On a sliding carriage, a hydraulic cylinder pushes against a round steel post, 40 mm in diameter and 111 mm high, that stands on a flat plate. The push reaches 19 kN at relief pressure and acts 123 mm above the plate, which is too much for the post alone. Design the brace for it, on the side where the cylinder lies. The cylinder's barrel is 45 mm across, runs level at the height of the push and begins 26 mm from the post's axis. A motor, 61 mm in diameter, crosses underneath. At its nearest its axis is 68 mm from the post's and 61 mm above the plate. Outdoor use; 12 a year.

The post alone would see 19.2 kN × 123 mm = 2.4 kN m at its foot. That is about 375 MPa in a 40 mm bar, above the yield of S355. A gusset welded to post and plate brings it down.

It is cut by laser from 10 mm S355. The foot runs out 70 mm from the post, where the moment is largest, and its toe is only 9 mm high. From there the edge rises to 34 mm under the motor. Above that only a strip 13 mm wide climbs the post, because the motor's side comes to within about 5 mm of it.

The weakest section is where the strip begins. The lever there is 89 mm, and post and strip together see about 250 MPa. The strip ends at 95 mm, with its corner cut off, so the barrel clears it by more than 5 mm.

CAD program (FreeCAD, mm):

```python
"""Post gusset, drawn lying flat: x runs out from the post's side, 20 mm from its axis, and y runs up from the plate."""

import FreeCAD as App
import Part
from FreeCAD import Vector

RIB_T = 10
POST_GUSSET = [(0, 0), (70, 0), (70, 9), (13, 34), (13, 86), (4, 95), (0, 95)]  # under the cylinder; a slewing motor comes close to it


def make_post_gusset():
    points = [Vector(x, y, 0) for x, y in POST_GUSSET]
    outline = Part.makePolygon(points + points[:1])
    return Part.Face(outline).extrude(Vector(0, 0, RIB_T))


result = make_post_gusset()
Part.show(result)
```
